- Weather cover for a patrol robot's crossbeam and the neck that carries its turning head.
- Datum: middle of the beam's swing axis; x along the axis, y rearward, z up.
- Inside: end plates with outer faces at x = ±130 and rear edges at y = 44.5, with M4 threads at (±123, z = 0). A plate on top of them has its front edge at y = −26 and ends at z = 38; above it a 38 mm gear at (36, 3) ends at z = 49, and its screws' heads, within 10 mm of its axis, at z = 52. The head's bearing housing, 64 mm across at its flange, stands on y = 3 and ends at z = 96.
- A 44 mm spindle leaves at the top; its rubber lip runs on a flat face at z = 104.
- 23 mm pivots enter both ends on the axis, after the cover is on. At the right end a 12 mm shaft already stands out to x = −143. At the left end an 8 mm pin, which enters with the pivot, sweeps ±60° from the rearward direction at 24 mm radius.
- Posts stand at x = ±135. Above z = 65, stay within 65 mm of the spindle's axis: the head tips there.
- Front, on the axis: M16 camera. Rear, at (84, 12): 22 mm stop button, in a 22.5 mm hole.
- Fitted from above; a separate floor closes it at z = −36, and a 3 mm pressure pad lies under both. 100 a year.

A joint between beam and neck would leak just above the electronics, so both are one hood, open only below. It measures 268 mm long, which leaves 1 mm to each post, and the neck is 77 mm wide. The neck's corners come to 64 mm from the spindle's axis, inside the tipping head's limit.

The pivots need openings, and the shaft at the right end is in the way when the hood comes down, so each end wall has a slot, open at the bottom and flaring 3° a side. It ends in a round that clears the pivot by 1 mm. The left wall also has a 10 mm arc slot for the stop pin, wide enough that the pin never touches the plastic.

The top face has a 45.5 mm hole and stays flat around it for the seal's lip. Two M4 screws through the rear wall hold the hood.

Walls are 2.5 mm. The deep neck and the holes in the front, rear and left walls would need a costly mould with three slides, so 100 a year are printed in PA12 and painted.

The part in CadQuery (millimetres):

```python
"""Beam cover."""

from math import cos, degrees, hypot, radians, sin, tan
import cadquery as cq


def tand(angle):
    return tan(radians(angle))


SIDES = (1, -1)  # left, right
CLEAR = {2.9: 3.4, 3: 3.4, 3.5: 4, 4: 4.5, 5: 5.5, 6: 6.6}
STOP_PIN_D = 8
STOP_R = 24
STOP_PLAY = 0.1
BUTTON_HOLE = 22.5
MAST_Y = 183
WALL = 2.5  # plastic covers
STOP_PIN_ANGLE = 30
BEAM_PAD_T = 3
BLOCK_X = 130
BLOCK_T = 14
SPACER_D = 23
SHOULDER_RANGE = (-30, 90)
BEAM_X, BEAM_FRONT, BEAM_BACK, BEAM_UNDERSIDE, BEAM_TOP, BEAM_CHAMFER = 134, -48.5, 47, -39, 61, (37, 41)
BEAM_BOTTOM = BEAM_UNDERSIDE + BEAM_PAD_T  # cover and floor end on the pad
NECK_W = 77
NECK_BACK = 54
NECK_TOP = 104
DOCK_CAMERA_THREAD = 16
MAST_STOP_AT = (84, 12)
HEAD_Y = 186
SPINDLE_HEAD_D = 44


def at_x(x):
    """Workplane (y, z), facing +x."""
    return cq.Workplane("YZ", origin=(x, 0, 0))


def at_y(y):
    """Workplane (x, z), facing -y."""
    return cq.Workplane("XZ", origin=(0, y, 0))


def at_z(z):
    return cq.Workplane("XY", origin=(0, 0, z))


def holes(plane, points, diameter, depth):
    """Cutters from the plane along its normal; a negative depth goes the other way."""
    return plane.pushPoints(points).circle(diameter / 2).extrude(depth)


def stop_slot(plane, radius, start, end, depth, more=0):
    """For a stop pin that swings from one angle to the other. It meets the slot's ends there, unless more widens the slot all round."""
    short = degrees(STOP_PLAY / radius)
    start, end = start + short, end - short
    middle = (start + end) / 2
    half = STOP_PIN_D / 2 + STOP_PLAY + more
    inner, outer = radius - half, radius + half

    def polar(r, angle):
        return r * cos(radians(angle)), r * sin(radians(angle))

    return (
        plane.moveTo(*polar(inner, start))
        .threePointArc(polar(inner, middle), polar(inner, end))
        .tangentArcPoint(polar(outer, end), relative=False)
        .threePointArc(polar(outer, middle), polar(outer, start))
        .tangentArcPoint(polar(inner, start), relative=False)
        .close()
        .extrude(depth)
    )


def straddle(radius, foot, length):
    """Slots for a shaft along x, in end walls that go down over it."""
    flare = radius + (radius - foot) * tand(3)
    return (
        cq.Workplane("YZ")
        .polyline([(-flare, foot), (flare, foot), (radius, radius), (-radius, radius)])
        .close()
        .extrude(length, both=True)
        .edges("|X and >Z")
        .fillet(radius)
    )


PAN_Y = HEAD_Y - MAST_Y
SHOULDER_SWEEP = [STOP_PIN_ANGLE - angle for angle in SHOULDER_RANGE[::-1]]
BEAM_COVER_SCREWS = [(side * (BLOCK_X - BLOCK_T / 2), 0) for side in SIDES]


def beam_form(inset):
    (run, rise), front = BEAM_CHAMFER, BEAM_FRONT + inset
    back, top = BEAM_BACK - inset, BEAM_TOP - inset

    # the sloping face moves in by the inset, square to itself
    slant = hypot(run, rise)
    edge_y = BEAM_FRONT + run + 0.5
    slope_top_y = edge_y + inset * (slant - run) / rise
    slope_foot_z = BEAM_TOP + (rise * (front - edge_y) - inset * slant) / run

    beam = (
        cq.Workplane("YZ")
        .polyline([(front, BEAM_BOTTOM), (back, BEAM_BOTTOM), (back, top), (slope_top_y, top), (front, slope_foot_z)])
        .close()
        .extrude(BEAM_X - inset, both=True)
    )
    neck = (
        cq.Workplane("XY", origin=(0, front, BEAM_BOTTOM))
        .box(NECK_W - 2 * inset, NECK_BACK - inset - front, NECK_TOP - BEAM_BOTTOM - inset, centered=(True, False, False))
    )
    return beam.union(neck)


def make_beam_cover():
    """Crossbeam and neck in one, open below."""
    return (
        beam_form(0)
        .cut(beam_form(WALL))
        .cut(holes(at_z(NECK_TOP), [(0, PAN_Y)], SPINDLE_HEAD_D + 1.5, -WALL))
        .cut(straddle(SPACER_D / 2 + 1, BEAM_BOTTOM, BEAM_X))
        .cut(stop_slot(at_x(BEAM_X), STOP_R, *SHOULDER_SWEEP, -WALL, more=0.9))
        .cut(holes(at_y(BEAM_FRONT), [(0, 0)], DOCK_CAMERA_THREAD + 0.5, -WALL))
        .cut(holes(at_y(BEAM_BACK), BEAM_COVER_SCREWS, CLEAR[4], WALL))
        .cut(holes(at_y(BEAM_BACK), [MAST_STOP_AT], BUTTON_HOLE, WALL))
    )


result = make_beam_cover()
```
